The cap closes the motor end of a linear axis and holds the drive screw's thrust bearings. Datum: its face on the profile, and the profile's centre line (y rear, z up, "out" toward the motor). The screw axis is at y −3.5.

- Profile: seat 26 H7 × 4.5 on the screw axis; M4 threads at y ±10.5, z ±17.
- Bearings: two, 8 × 22 × 7, starting 4 out, held by a ring M24 × 1, 8.8 long.
- Screw: 12 mm across, up to the bearings.
- Rubber buffer: 20 mm, bead 21 × 1.1, its floor 1.5 inside the profile.
- Coupling housing: 28 mm seat, 4.5 deep; M4 screws on a 35 mm square, entering 8.
- Cover strip on a face at y −21.9, under a plate with M3 screws at z ±6.7, 12.5 out; snap cover 24.7 long, 23.7 wide, 24.8 over its barbs.
- Slot nuts and switches slide through from the profile's grooves.
- Loads: thrust 250 N, buffer 1.3 kN.
- Yearly need: 1,500.

The outline, the cover's channel with its catch grooves and the nut and switch grooves all run straight through, so the cap is a slice of a 6063-T6 extrusion, 25 mm long between the round spigots cut at its ends. Its grooves are 0.2 mm wider all round than the profile's, so that nuts don't catch at the joint.

Bearings and ring need 4 + 14 + 8.8 = 26.8 mm. The 2 mm pilot for the housing brings the depth to 27, so the ring ends inside it. Bearing seat, M24 thread and pilot are cut in one set-up, which keeps the coupling in line with the screw.

On the other side a 25.98 mm spigot centres the cap in the profile and holds the buffer in a grooved seat. Between this seat and the bearings 5 mm of metal remains around a 13.5 mm passage. The M4 heads are sunk 5 mm, clear of the housing.

The model, in FreeCAD:

```python
"""Drive cap."""

import math
import FreeCAD as App
import Part
from FreeCAD import Vector

PITCH = {3: 0.5, 4: 0.7, 5: 0.8}
CLEAR = {3: 3.4, 4: 4.5, 5: 5.5}
FINE_PITCH = 1
M4_SINK_D = 7.5
SIDE = 45
HALF = SIDE / 2
AXIS_Y = -3.5  # the screw lies toward the front
RECESS_DEPTH = 0.6
STRIP_Y = -HALF + RECESS_DEPTH  # the face that the cover strip lies on
NUT_GROOVE = (5.2, 1.8, 10.6, 6.4)  # mouth, lip, width, depth: slot 5 for M5 slot nuts
SENSOR_GROOVE = (5.2, 1.6, 6.6, 6.4)  # for size 8 T-slot proximity switches
SENSOR_Z = 10.3
GROOVE_PLAY = 0.2  # the profile's grooves run on through the cap, so much wider all round
DIE_R = 0.4
CAP_SEAT_D = 26
CAP_SCREWS = [(y, z) for y in (-10.5, 10.5) for z in (-17, 17)]
CAP_L = 25
EDGE_CHAMFER = 2.5
NOSE_START_Y, NOSE_Y, NOSE_Z = -20.5, -31, 19
CHANNEL_W = 24
CATCH_H, CATCH_DEPTH = 1.9, 0.8  # grooves for the snap cover's barbs
SPIGOT_PLAY, SPIGOT_L = 0.02, 4
SPIGOT_D = CAP_SEAT_D - SPIGOT_PLAY
PASSAGE_D = 13.5  # round the ball screw
CAP_SINK = 5
CORNER = 17.5
CORNER_SCREWS = [(y, z) for y in (-CORNER, CORNER) for z in (-CORNER, CORNER)]
CORNER_THREAD_L = 10
PILOT_D, PILOT_L, PILOT_PLAY = 28, 2, 0.04
LEAD_IN, SEAT_LEAD_IN = 0.5, 0.3
FIXED_D = 22
FIXED_SHOULDER = 4  # from the cap's inner face
FIXED_RELIEF_D, FIXED_RELIEF_L = 19, 0.5
RETAINER_M = 24
RETAINER_THREAD_L, RETAINER_CORE_L = 7.5, 9.2  # in the cap
BUFFER_D = 20
BUFFER_SEAT_L = 2.5
BUFFER_GROOVE_D = 21.4
BUFFER_GROOVE_W = 1.3
CLAMP_SCREW_Z = 6.7
CLAMP_THREAD_L = 5.2


def revolved(*points):
    """A solid about z from its half section (radius, z)."""
    corners = [Vector(r, 0, z) for r, z in points]
    face = Part.Face(Part.makePolygon(corners + corners[:1]))
    return face.revolve(Vector(0, 0, 0), Vector(0, 0, 1), 360)


def point_length(d):
    return d / 2 / math.tan(math.radians(59))


def core_depth(m, thread_l):
    return thread_l + 2.5 * PITCH[m]


def tapped(m, thread_l):
    """A blind tapped hole from z = 0 down."""
    core, depth = m - PITCH[m], core_depth(m, thread_l)
    return revolved((0, 0), (m / 2, 0), (m / 2, -thread_l), (core / 2, -thread_l), (core / 2, -depth), (0, -depth - point_length(core)))


def counterbored(d, sink_d, sink, length):
    """A counterbored hole from z = 0 down."""
    return revolved((0, 0), (sink_d / 2, 0), (sink_d / 2, -sink), (d / 2, -sink), (d / 2, -length), (0, -length))


def end_face(x, way, y=0, z=0):
    """A plane across the axis whose normal points along way * x."""
    return App.Placement(Vector(x, y, z), App.Rotation(Vector(0, 0, 1), Vector(way, 0, 0))).toMatrix()


def front_face(y, x=0, z=0):
    return App.Placement(Vector(x, y, z), App.Rotation(Vector(0, 0, 1), Vector(0, -1, 0))).toMatrix()


def mirrored(points):
    """A whole outline from the half that lies above the first axis."""
    return [*points, *((u, -v) for u, v in reversed(points))]


def rounded_face(points, corners, radius):
    """A face at x = 0 from its outline (y, z), with the given corners rounded."""
    bends = []
    for i, point in enumerate(points):
        corner = Vector(0, *point)
        if point in corners:
            before = (Vector(0, *points[i - 1]) - corner).normalize()
            after = (Vector(0, *points[(i + 1) % len(points)]) - corner).normalize()
            half_angle = before.getAngle(after) / 2
            setback = radius / math.tan(half_angle)
            middle = corner + (before + after).normalize() * (radius / math.sin(half_angle) - radius)
            bends.append([corner + before * setback, middle, corner + after * setback])
        else:
            bends.append([corner])
    edges = []
    for i, bend in enumerate(bends):
        edges.append(Part.LineSegment(bends[i - 1][-1], bend[0]).toShape())
        if len(bend) == 3:
            edges.append(Part.Arc(*bend).toShape())
    return Part.Face(Part.Wire(edges))


def t_groove(mouth, lip, width, depth):
    """A T-groove in a face at 0, running in toward -y."""
    points = mirrored([(1, mouth / 2), (-lip, mouth / 2), (-lip, width / 2), (-depth, width / 2)])
    return rounded_face(points, points[1:-1], min(DIE_R, (width - mouth) / 4 - 0.05))


def side_grooves(play=0):
    """The grooves for slot nuts and switches in the underside and the rear face."""
    nut, sensor = (t_groove(mouth + 2 * play, lip - play, width + 2 * play, depth + play) for mouth, lip, width, depth in (NUT_GROOVE, SENSOR_GROOVE))
    return [
        nut.rotated(Vector(0, 0, 0), Vector(1, 0, 0), -90).translated(Vector(0, 0, -HALF)),
        nut.translated(Vector(0, HALF, 0)),
        sensor.translated(Vector(0, HALF, -SENSOR_Z)),
        sensor.translated(Vector(0, HALF, SENSOR_Z)),
    ]


def cap_section():
    lip = CHANNEL_W / 2
    points = mirrored([(HALF, HALF - EDGE_CHAMFER), (HALF - EDGE_CHAMFER, HALF), (NOSE_START_Y, HALF), (NOSE_Y, NOSE_Z), (NOSE_Y, lip),
                       (STRIP_Y - CATCH_H, lip), (STRIP_Y - CATCH_H, lip + CATCH_DEPTH), (STRIP_Y, lip + CATCH_DEPTH)])
    return rounded_face(points, [p for p in points if p[0] == NOSE_Y], DIE_R)


def cap_body(way):
    """The cap without its pilot and bearing seat. The face toward the profile lies at x = 0, the body toward way * x."""
    floor = SPIGOT_L - BUFFER_SEAT_L
    length = Vector(way * CAP_L, 0, 0)
    cap = cap_section().extrude(length)
    cap = cap.cut([groove.extrude(length) for groove in side_grooves(GROOVE_PLAY)])

    inner = end_face(0, -way, AXIS_Y)
    spigot = revolved((0, 0), (SPIGOT_D / 2, 0), (SPIGOT_D / 2, SPIGOT_L - LEAD_IN), (SPIGOT_D / 2 - LEAD_IN, SPIGOT_L), (0, SPIGOT_L))
    cap = cap.fuse(spigot.transformed(inner)).removeSplitter()
    passage = revolved((0, -CAP_L), (PASSAGE_D / 2, -CAP_L), (PASSAGE_D / 2, floor), (BUFFER_GROOVE_D / 2, floor), (BUFFER_GROOVE_D / 2, floor + BUFFER_GROOVE_W),
                       (BUFFER_D / 2, floor + BUFFER_GROOVE_W), (BUFFER_D / 2, SPIGOT_L - LEAD_IN), (BUFFER_D / 2 + LEAD_IN, SPIGOT_L), (0, SPIGOT_L))
    cap = cap.cut(passage.transformed(inner))

    holes = []
    for y, z in CAP_SCREWS:
        holes.append(counterbored(CLEAR[4], M4_SINK_D, CAP_SINK, CAP_L).transformed(end_face(way * CAP_L, way, y, z)))
    for y, z in CORNER_SCREWS:
        holes.append(tapped(4, CORNER_THREAD_L).transformed(end_face(way * CAP_L, way, y, z)))
    for z in (-CLAMP_SCREW_Z, CLAMP_SCREW_Z):
        holes.append(tapped(3, CLAMP_THREAD_L).transformed(front_face(STRIP_Y, way * CAP_L / 2, z)))
    return cap.cut(holes)


pilot_r, top, core_r = (PILOT_D - PILOT_PLAY) / 2, CAP_L + PILOT_L, (RETAINER_M - FINE_PITCH) / 2
outward = end_face(0, -1, AXIS_Y)
pilot = revolved((0, CAP_L), (pilot_r, CAP_L), (pilot_r, top - LEAD_IN), (pilot_r - LEAD_IN, top), (0, top))
seat = revolved((0, FIXED_SHOULDER - FIXED_RELIEF_L), (FIXED_RELIEF_D / 2, FIXED_SHOULDER - FIXED_RELIEF_L), (FIXED_RELIEF_D / 2, FIXED_SHOULDER),
                (FIXED_D / 2, FIXED_SHOULDER), (FIXED_D / 2, top - RETAINER_CORE_L - SEAT_LEAD_IN),
                (FIXED_D / 2 + SEAT_LEAD_IN, top - RETAINER_CORE_L), (core_r, top - RETAINER_CORE_L),
                (core_r, top - RETAINER_THREAD_L), (RETAINER_M / 2, top - RETAINER_THREAD_L), (RETAINER_M / 2, top), (0, top))
cap = cap_body(-1).fuse(pilot.transformed(outward)).removeSplitter()
cap = cap.cut(seat.transformed(outward)).removeSplitter()

result = cap
Part.show(result)
```
